- Opening spring of a large inside caliper; it also carries the handle.
- Datum: the legs' pivot, x sideways, z up.
- It squeezes two legs, 4.8 mm thick, at notch corners x = ±7.6, z = 2.2 when shut. About 180 N is needed there.
- As the legs open, the corners move to x = ±4.7, z = 6.3. The spring must still press, and must not slip off sideways.
- The legs' upper ends sweep a 14.1 mm radius about the pivot. A spool of 11.5 mm diameter, 7.9 mm long, lies on the pivot.
- The handle stands on top, on x = 0, with a 6.5 mm foot. Its M3 stud passes through the spring to a lock nut inside, 5.5 mm across flats and 4 mm high, tightened with a spanner.
- Oily workshop; 2,000 a year.

A nearly closed ring reaches round the legs' upper ends and presses on both notches. It is spring steel strip, 1.5 mm thick, laser-cut flat, rolled tighter than it sits, hardened, tempered and blackened. At 34 mm across it leaves room for the spanner.

Bending peaks at the crown, 29.8 mm above the load, and falls towards the ends. The band therefore tapers 6° a side from 16 mm. The stud hole would leave only 12.8 mm, or 1,120 MPa, so the band swells to 20 mm there. That gives 180 N × 29.8 mm ÷ 6.3 mm³ ≈ 850 MPa.

The hole is 3.2 mm across the band and 5.3 mm along it. Its flat sides raise the stress less than a round hole's.

Each end has a slot 5 mm wide and 1.2 mm deep that straddles its leg and stops sideways slip.

As the legs open, the ends rock in the notches, and the slots' bottoms close from 15.9 to 10.4 mm apart at mid-thickness. Free, they are 9.4 mm apart, so the ring still presses with about 180 N × 1.0 ÷ 6.5 ≈ 28 N.

The part in CadQuery (millimetres):

```python
"""Bow, drawn as it sits on the shut legs. The origin is the ring's centre, 15.7 above the legs' pivot.

Roll it tighter than drawn: free, the slots' bottoms are 9.4 apart at mid-thickness.
"""

from math import asin, degrees, radians, tan
import cadquery as cq

LEG_T = 4.8  # ground from 5 plate
NOTCH = (7.6, 2.2)  # the notch's upper corner, in which the inner edge of the bow's end pivots
BOW_D, BOW_T, BOW_W = 34, 1.5, 16
BOW_TAPER = 6  # degrees a side: the band narrows from the crown to its ends
SLOT_W, SLOT_DEPTH = LEG_T + 0.2, 1.2  # each end straddles its leg
CROWN_W, CROWN_BASE, CROWN_BLEND = 20, 13.8, 30  # before and behind the stem the band swells, to make up for its hole
CROWN_HOLE, HOLE_SIDE_R, HOLE_END_R = 3.2, 4.5, 1.3  # an oval along the band, so that no crack starts at its sides
BOW_R = (BOW_D - BOW_T) / 2
BOW_INNER = BOW_D / 2 - BOW_T
BOW_SEAT = 180 - degrees(asin(NOTCH[0] / BOW_INNER))  # from the crown to the bottom of a slot
BOW_END = BOW_SEAT + degrees(SLOT_DEPTH / BOW_R)


def crown_outline():
    """The swelling from above: a disc about the stem, blended into a strip that lies within the band."""
    plane = cq.Workplane("XY", origin=(0, 0, BOW_R / 2))
    disc = plane.circle(CROWN_W / 2).extrude(BOW_R)
    return (
        plane.rect(BOW_D, CROWN_BASE)
        .extrude(BOW_R)
        .union(disc)
        .edges("|Z")
        .edges(cq.selectors.BoxSelector((-CROWN_W / 2, -CROWN_W / 2, 0), (CROWN_W / 2, CROWN_W / 2, BOW_D)))
        .fillet(CROWN_BLEND)
    )


def crown_hole():
    side = cq.Workplane("XY").moveTo(0, CROWN_HOLE / 2 - HOLE_SIDE_R).circle(HOLE_SIDE_R).extrude(BOW_D)
    return (
        cq.Workplane("XY")
        .moveTo(0, HOLE_SIDE_R - CROWN_HOLE / 2)
        .circle(HOLE_SIDE_R)
        .extrude(BOW_D)
        .intersect(side)
        .edges("|Z")
        .fillet(HOLE_END_R)
    )


top = BOW_W / 2
bottom = top - BOW_D * tan(radians(BOW_TAPER))
width = (
    cq.Workplane("YZ")
    .polyline([(-top, BOW_D / 2), (top, BOW_D / 2), (bottom, -BOW_D / 2), (-bottom, -BOW_D / 2)])
    .close()
    .extrude(BOW_D, both=True)
    .union(crown_outline())
)

slot = (
    cq.Workplane("YZ")
    .moveTo(0, BOW_R)
    .rect(SLOT_W, 2 * BOW_T)
    .extrude(2 * SLOT_DEPTH)
    .rotate((0, 0, 0), (0, 1, 0), BOW_SEAT)
)
bow = (
    cq.Workplane("YZ")
    .moveTo(0, BOW_R)
    .rect(CROWN_W + 2 * BOW_T, BOW_T)
    .revolve(BOW_END, (0, 0, 0), (1, 0, 0))
    .cut(slot)
    .mirror("YZ", union=True)
    .intersect(width)
    .cut(crown_hole())
)

result = bow
```
